This panel closes one long side of a small rover's body and sheds heat from inside. Datum: centre of the outer face, x lengthwise, y up, depth inward.

- Four a year. One part must fit both sides, turned over about x.
- A shoulder housing stands behind it, y ±18. Its 29.96 mm spigot on the datum ends flush with the outer face. Its flat face lies 1.5 mm deep, with M2 threads at x, y = ±13.5.
- End walls lie across x = ±68.5, with M1.6 screws at y = ±13.
- Roof and floor lie on y = ±21, with M1.6 screws at x = ±62.5; the roof has one more at x = 0. All these screws are 2.5 mm deep.
- Other parts begin 5.1 mm deep.
- At (35, -6.5) a sun detector looks out, 65° or more to each side: can 4.7 x 3 mm, flange 5.4 x 0.4 mm, dome 1 mm high.

The edge screws need thickness, and the rest of the wall doesn't. I mill the panel from 5 mm 6061 aluminium, which conducts heat well, and pocket the inside to a 1.5 mm skin. The 120 x 36.4 mm pocket saves about 40 g and clears the housing by 0.2 mm above and below. The lands left at the ends are 8.5 mm wide and take the blind M1.6 threads.

A 30 mm bore fits the housing's spigot, and four 2.2 mm holes take its screws. The threaded holes are alike on the upper and lower edges, including the middle one, so the panel fits either side when turned over.

The sun detector sits in an 8 mm island left standing in the pocket. Its dome looks through a 1.5 mm pinhole in a floor only 0.4 mm thick. The hole lets light through up to atan(1.5 / 0.4) = 75° to each side. The dome, of 2.5 mm radius, touches the hole's inner end only at its middle and falls away from there, so the last ray that meets it comes in at 71°: 2.9 sin 71° - 0.75 cos 71° = 2.5 mm. That is enough for the 65° asked. A thicker floor would narrow that view.

The part in CadQuery (millimetres):

```python
"""Side panel. Radiator wall; its outer face is z = 0."""

import cadquery as cq

PITCH = {1.6: 0.35, 2: 0.4, 5: 0.8}
CLEAR = {1.6: 1.8, 2: 2.2}
BOND = 0.05  # the play in a bonded seat
THREAD_DEPTH = 4.2  # of a blind M1.6
HALF_W, HALF_L, HALF_H = 63, 70, 21
SKIN = 1.5
SIDE_LAND = 5
SIDE_POCKET = (120, 36.4)
POCKET_R = 3.5
EDGE_X, CORNER_Y, END_SCREW_Z = 60.5, 62.5, 13
EYE_D, EYE_L, EYE_LENS, EYE_FLANGE = 4.7, 3, 1, (5.4, 0.4)  # TO-46
PINHOLE = 1.5
EYE_BOSS, PINHOLE_T = 8, 0.4  # through so thin a floor a sun detector's dome sees 71 degrees to each side
EYE_SEAT = PINHOLE_T + EYE_LENS + EYE_L - EYE_FLANGE[1]
SIDE_EYE = (35, -6.5)
HOUSING_PILOT = 30
HUB_SCREW = 13.5
HUB_SCREWS = [(i * HUB_SCREW, j * HUB_SCREW) for i in (-1, 1) for j in (-1, 1)]


def drilled(face, diameter, depth):
    """A hole into the face at each current place."""
    return face.circle(diameter / 2).extrude(-depth, combine=False)


def tapped(face, size, depth):
    """A blind thread, with the tap drill three pitches deeper."""
    return drilled(face, size, depth).union(
        drilled(face, size - PITCH[size], depth + 3 * PITCH[size])
    )


def eye_seat(face, wall):
    """Into a wall's inner face: a sun detector's seat, and the pinhole behind which its dome stands."""
    return (
        drilled(face, EYE_FLANGE[0] + 0.2, wall - EYE_SEAT)
        .union(drilled(face, EYE_D + 2 * BOND, wall - PINHOLE_T))
        .union(drilled(face, PINHOLE, wall))
    )


length = HALF_L - SKIN
outer = cq.Workplane("XY")
inner = cq.Workplane("XY", origin=(0, 0, -SIDE_LAND))

boss = outer.center(*SIDE_EYE).circle(EYE_BOSS / 2).extrude(-SIDE_LAND)
pocket = (
    inner.rect(*SIDE_POCKET)
    .extrude(SIDE_LAND - SKIN)
    .edges("|Z")
    .fillet(POCKET_R)
    .cut(boss)
)
eye = cq.Workplane(cq.Plane((*SIDE_EYE, -SIDE_LAND), (1, 0, 0), (0, 0, -1)))

panel = (
    cq.Workplane("XY", origin=(0, 0, -SIDE_LAND))
    .box(2 * length, 2 * HALF_H, SIDE_LAND, centered=(True, True, False))
    .cut(pocket)
    .cut(drilled(cq.Workplane("XY"), HOUSING_PILOT, SKIN))
    .cut(drilled(cq.Workplane("XY").pushPoints(HUB_SCREWS), CLEAR[2], SKIN))
    .cut(eye_seat(eye, SIDE_LAND))
)

z = EDGE_X - HALF_W
for i in (-1, 1):
    end = cq.Workplane(cq.Plane((i * length, 0, z), (0, 1, 0), (i, 0, 0)))
    side = cq.Workplane(cq.Plane((0, i * HALF_H, z), (1, 0, 0), (0, i, 0)))
    end_screws = end.pushPoints([(-END_SCREW_Z, 0), (END_SCREW_Z, 0)])
    corner_screws = side.pushPoints([(-CORNER_Y, 0), (CORNER_Y, 0)])
    panel = (
        panel.cut(tapped(end_screws, 1.6, THREAD_DEPTH))
        .cut(tapped(corner_screws, 1.6, THREAD_DEPTH))
        .cut(drilled(side, 1.6, HALF_H - SIDE_POCKET[1] / 2))
    )

result = panel
```
